We need a carrier for the supply connector inside a robot arm's foot. The foot is hollow from below: a round recess 146 mm across, whose ceiling lies 30 mm above the foot's underside. The ceiling is a ring-shaped land from 114 to 146 mm diameter, with three M4 threads evenly spaced on a 132 mm circle.

The connector sits on the recess's axis with its mouth down. Its M20 neck is 9 mm long and points up. A 26 mm flange stops it from below, and a lock nut 4 mm thick holds it from above. The body hangs 16 mm below that flange's upper face and must stay inside the foot.

The only load is a hand pushing or pulling the plug. The place is dry and hidden. 100 a year.

This is a flat disc with one hole in the middle and three near the rim, so it is laser-cut from 5052 sheet and tumbled to take off the burrs. Hidden in a dry recess, it needs no coating.

The neck's 9 mm less the 4 mm nut leaves 5 mm for the plate. I take 3 mm, which lets the nut engage fully with 2 mm of thread to spare. The connector's lowest point then lies 30 - 3 - 16 = 11 mm above the foot's underside.

The outside is 145 mm, so the disc drops into the 146 mm recess with 0.5 mm all round. It rests on the land, which backs it when the plug is pushed in. The middle hole is 20.3 mm for the M20 neck. Three 4.5 mm holes on the 132 mm circle pass M4 screws from below.

CAD program (build123d, mm):

```python
"""Socket plate. z = 0 is its underside, 27 mm above the foot's; z points up to the land."""

from build123d import *

BASE_ROOM = 146
SOCKET_PCD = 132
SOCKET_PLATE_T = 3
SOCKET_HOLE = 20.3
CLEAR = {2.5: 2.9, 3: 3.4, 4: 4.5, 5: 5.5, 6: 6.6, 8: 9, 10: 11}
DOWN = (Align.CENTER, Align.CENTER, Align.MAX)
CUT = Mode.SUBTRACT


def circle_of(pcd, count, z=0, start=0):
    """Places evenly spaced on a pitch circle."""
    return [Rot(0, 0, start + 360 * k / count) * Pos(pcd / 2, 0, z) for k in range(count)]


def half_section(profile):
    """(radius, z) round a profile of (diameter, z) or (diameter, z, chamfer)."""
    points, out = [Vector(p[0] / 2, p[1]) for p in profile], []
    for k, (point, given) in enumerate(zip(points, profile)):
        sides = (points[k - 1], points[(k + 1) % len(points)])
        out += [point + (side - point).normalized() * given[2] for side in sides] if len(given) > 2 else [point]
    return [(round(p.X, 4), round(p.Y, 4)) for p in out]


def turned(profile, at=Location(), mode=Mode.ADD, arc=360):
    """Revolves a profile about the z axis of at."""
    with BuildSketch(Plane(at * Plane.XZ.location)) as section:
        Polygon(*half_section(profile), align=None)
    revolve(section.sketch.faces(), Axis.Z.located(at), arc, mode=mode)


def ring(d, bore, z0, z1, mode=Mode.ADD):
    turned([(bore, z0), (d, z0), (d, z1), (bore, z1)], mode=mode)


def drilled(places, d, depth):
    """Holes down the -z of each place; at a thread's diameter, tapped through."""
    with Locations(*places):
        Cylinder(d / 2, depth, align=DOWN, mode=CUT)


with BuildPart() as plate:
    ring(BASE_ROOM - 1, SOCKET_HOLE, 0, SOCKET_PLATE_T)
    drilled(circle_of(SOCKET_PCD, 3, SOCKET_PLATE_T), CLEAR[4], SOCKET_PLATE_T)

result = plate.part
```
